Under the bow handle of our pool robot there is an open gap. Close it with a front panel that looks finished and leaves the finger opening free.

Datum: x astern from the hull's middle, y from the centreline, z up from the keel. The handle's underside is an arc of radius 713.8 across the craft, with its crest at z 178.3. Its front edge sweeps from x -284 in the middle to -275.5 at y ±109.5. Two bosses under it end at z 163, at x -266, y ±94, and take 2.9 x 9.5 mm screws from below. Its finger funnel ends at z 143, with the throat's front at x -261. Hull walls stand at y ±115.

Sensors look ahead at z 118, so stay above z 130. The panel takes knocks from ladders and floating toys, and none of the carrying pull. Sun and pool water. 20,000 a year.

Knocks and sun, but no real load: a thin ASA moulding with an L-shaped section is enough. The front wall follows the handle's sweep. It is 2.9 mm thick at the foot and thins to about 2 mm at the top through draft, and it ends 0.25 mm under the handle.

The floor lies at z 135, clear of the sensors' view. It is 2.2 mm thick and stops at x -264 in the middle, ahead of the finger throat. The corner between wall and floor has a radius of 1.1 mm.

The bosses end 28 mm above the floor's underside, too far for a 9.5 mm screw. So two wells, 7.2 mm wide, rise from the floor and carry the screw heads up to z 160.8, which leaves about 7 mm of thread in each boss. The heads are then out of sight. The panel is moulded upside down, which puts the gate mark on its underside.

The model, in CadQuery:

```python
"""Fascia."""

import math
import cadquery as cq

WALL = 2.2
RIB_DRAFT = 0.6
INSIDE_R = WALL / 2  # in the corners between walls
GAP = 0.2  # between mouldings that lie side by side
CLEAR = 3.3
HEAD_ROOM = 6.6
WALL_Y = 115  # inner faces of the pontoons
CROWN_Z, CROWN_R = 180.5, 716
SEAM_Y = 110
SPAN_Y = WALL_Y - GAP / 2  # ends of the cross members
HANDLE_Y = SEAM_Y - 0.5  # its seams leave room for the vestiges of the deck covers' gates
HANDLE = [(-292.5, 0, 700), (-275.5, HANDLE_Y, 0), (-198, HANDLE_Y, 0), (-203, 95, 10), (-189, 0, 500)]
FASCIA_Z, FASCIA_SCREW, FASCIA_SEAT_Z = 135, (-266, 94), 163


def lean(depth, draft):
    return abs(depth) * math.tan(math.radians(draft))


def outline(points, r, z):
    """A closed wire at height z through the corners, the first of them (the nose) rounded by r."""
    (x, _), (u, v) = points[:2]
    side = math.hypot(u - x, v)
    reach = r * (u - x) / v
    end_x, end_y = x + reach * (u - x) / side, reach * v / side
    return (
        cq.Workplane("XY", origin=(0, 0, z))
        .moveTo(end_x, -end_y)
        .threePointArc((x + r * side / v - r, 0), (end_x, end_y))
        .polyline(points[1:], includeCurrent=True)
        .close()
        .val()
    )


def inset(points, by):
    """The same corners, clockwise, moved inward (outward if negative)."""
    moved = []
    for k, point in enumerate(points):
        at = cq.Vector(*point)
        back = (cq.Vector(*points[k - 1]) - at).normalized()
        on = (cq.Vector(*points[(k + 1) % len(points)]) - at).normalized()
        a, b = cq.Vector(-back.y, back.x), cq.Vector(on.y, -on.x)
        to = at + (a + b) * (by / (1 + a.dot(b)))
        moved.append((to.x, to.y))
    return moved


def both(half):
    """An outline that is symmetric in y, from its upper half."""
    return [*half, *((x, -y) for x, y in half[::-1] if y)]


def pad(points, r, start, end, draft):
    """An outline with a rounded nose, extruded from start to end, tapering by draft."""
    by = lean(end - start, draft)
    wires = [outline(points, r, start), outline(inset(points, by), r - by, end)]
    return cq.Workplane(obj=cq.Solid.makeLoft(wires, True))


def under_crown(depth):
    """All that lies this far under the middle deck's top."""
    return (
        cq.Workplane("YZ", origin=(-330, 0, CROWN_Z - CROWN_R))
        .circle(CROWN_R - depth)
        .extrude(660)
    )


def fascia_towers(grow):
    """Deep screw wells that reach up to the handle."""
    start = FASCIA_Z - 0.5 + grow / 2
    length = FASCIA_SEAT_Z - WALL + grow - start
    r = (HEAD_ROOM + 0.6 + 2 * grow) / 2
    tower = cq.Solid.makeCone(r, r - lean(length, RIB_DRAFT), length, cq.Vector(*FASCIA_SCREW, start))
    return cq.Workplane(obj=tower).mirror("XZ", union=True)


(nose, _, sweep), (corner, *_) = HANDLE[:2]
plan = both([(nose - 0.6, 0), (corner + 0.1, SPAN_Y), (-259, SPAN_Y), (-259, 84), (-264, 76)])
hollow = both([(nose + 2.3, 0), (corner + 3.8, SPAN_Y + 5), (-240, SPAN_Y + 5)])
floor_z = FASCIA_Z + WALL

fascia = pad(plan, sweep, FASCIA_Z, 180, RIB_DRAFT).cut(pad(hollow, sweep, floor_z, 181, -RIB_DRAFT))

# the root of the front wall, and the two upright corners in the floor's rear edge
wall_root = cq.selectors.BoxSelector((-290, -SPAN_Y, floor_z - 0.1), (-270, SPAN_Y, floor_z + 0.1))
rear_corners = cq.selectors.BoxSelector((-265, -77, FASCIA_Z + 0.5), (-263, 77, floor_z - 0.5))
fascia = fascia.edges(wall_root + rear_corners).fillet(INSIDE_R)

screw_holes = (
    cq.Workplane("XY", origin=(0, 0, 150))
    .pushPoints([FASCIA_SCREW, (FASCIA_SCREW[0], -FASCIA_SCREW[1])])
    .circle(CLEAR / 2)
    .extrude(20)
)
fascia = (
    fascia.intersect(under_crown(WALL + 0.25))
    .union(fascia_towers(WALL))
    .cut(fascia_towers(0))
    .cut(screw_holes)
)

result = fascia
```
